Buyers bolt their own tools to this robot flange, so its outer face needs the holes and pilot bore of ISO 9409-1-100-6-M8: six M8 threads on a 100 mm circle, a 63 mm H7 pilot bore and an 8 mm dowel hole on the same circle, 30° from the nearest threads. Behind it is a gear unit's output, 92 mm across, with a 50 mm spigot 3 high, six M6 threads on an 80 mm circle at 15° and every 60° from that dowel hole, and a 6 mm pin hole on the 80 mm circle at 45°, all counter-clockwise as seen from the tool. The gear unit's case, which stands still, has a 5 mm wide gauge notch from a radius of 55 mm outward; with the axis at zero it lies at 234° in the same count. It carries 50 kg and up to 350 N m about its axis, must show its zero position to a 5 mm gauge blade at the rim, and may not reach beyond the gear unit's 120 mm case; annual volume is 300.

Two bolt patterns have to share one disc, so the angles matter more than the thickness. With the M6 screws at 15° and the M8 threads at 30°, about 6 mm of metal remains between a counterbore and the next thread, and 3 mm between a counterbore and the pilot bore.

I make the disc 118 mm across and 12 thick. That gives the tool's screws 12 mm of thread, and lets the M6 heads sink 6.5 mm, below the tool's face, with 5.5 mm left under them. The 63 mm pilot bore is 6 deep; behind it the bore steps in to 50 mm and centres on the gear unit's spigot.

Tools are changed often and threads wear, so the material is 42CrMo4 and not aluminium. It is turned, then drilled, tapped and reamed. The two pin holes go right through. A notch in the back of the rim, 5 wide and 5 deep, takes the gauge blade.

CAD program (FreeCAD, mm):

```python
"""Tool flange. The tool's face is z = 0 and looks toward -z (CARRIER_FACE is that plane here); the gear unit bears on z = 12.

The holes' angles are counted as seen from the tool, the notch's from the gear unit's side: its 126 degrees are 234 from the tool.
"""

import math
import FreeCAD as App
import Part
from FreeCAD import Vector

GAUGE_W = 5  # the blade that masters an axis: it enters a notch on each side of the joint only when the two are in line


def polar(r, angle):
    return r * math.cos(math.radians(angle)), r * math.sin(math.radians(angle))


def ring(count, circle, start=0):
    return [polar(circle / 2, start + 360 * k / count) for k in range(count)]


def drill(spots, d, depth):
    """Cutters for like holes that enter the carrier face."""
    return [Part.makeCylinder(d / 2, depth, CARRIER_FACE.multVec(Vector(x, y, 0))) for x, y in spots]


def notch(r, rim, angle, depth):
    """Cutter for a mastering notch in the gear unit's side: it runs outward from the radius r, at an angle, to beyond the rim."""
    half, z = GAUGE_W / 2, FLANGE_T - depth
    start, end = r + half, rim + GAUGE_W
    arc = Part.Arc(Vector(start, half, z), Vector(r, 0, z), Vector(start, -half, z)).toShape()
    sides = Part.makePolygon([Vector(start, -half, z), Vector(end, -half, z), Vector(end, half, z), Vector(start, half, z)])
    cutter = Part.Face(Part.Wire([arc] + sides.Edges)).extrude(Vector(0, 0, depth))
    return cutter.rotated(Vector(0, 0, 0), Vector(0, 0, 1), angle)


CARRIER_FACE = App.Placement(Vector(0, 0, 0), App.Rotation(Vector(1, 0, 0), 180))
FLANGE_T = 12
FLANGE_SPOTS, FLANGE_PIN, J6_NOTCH_ANGLE = ring(6, 80, 15), [polar(40, 45)], 36
FLANGE_D, TOOL_SPOTS, TOOL_PIN, TOOL_PILOT = 118, ring(6, 100, 30), [(50, 0)], 63
BORE_D, PILOT_DEPTH = 50, 6
LEAD = 0.5  # lead-in at both ends of the rim and of the bore

# (radius, z) corners: the outside going up, the bore coming down
FLANGE = [
    (FLANGE_D / 2 - LEAD, 0),
    (FLANGE_D / 2, LEAD),
    (FLANGE_D / 2, FLANGE_T - LEAD),
    (FLANGE_D / 2 - LEAD, FLANGE_T),
    (BORE_D / 2 + LEAD, FLANGE_T),
    (BORE_D / 2, FLANGE_T - LEAD),
    (BORE_D / 2, PILOT_DEPTH),
    (TOOL_PILOT / 2, PILOT_DEPTH),
    (TOOL_PILOT / 2, LEAD),
    (TOOL_PILOT / 2 + LEAD, 0),
]

profile = Part.makePolygon([Vector(r, 0, z) for r, z in FLANGE + FLANGE[:1]])
part = Part.Face(profile).revolve(Vector(0, 0, 0), Vector(0, 0, 1), 360)

cutters = drill(TOOL_SPOTS, 8, FLANGE_T)  # M8 threads
cutters += drill(TOOL_PIN, 8, FLANGE_T)
cutters += drill(FLANGE_SPOTS, 6.6, FLANGE_T)  # clear for M6
cutters += drill(FLANGE_SPOTS, 11, 6.5)  # counterbores
cutters += drill(FLANGE_PIN, 6, FLANGE_T)
cutters.append(notch(55, FLANGE_D / 2, 90 + J6_NOTCH_ANGLE, 5))

for cutter in cutters:
    part = part.cut(cutter)

result = part
Part.show(result)
```
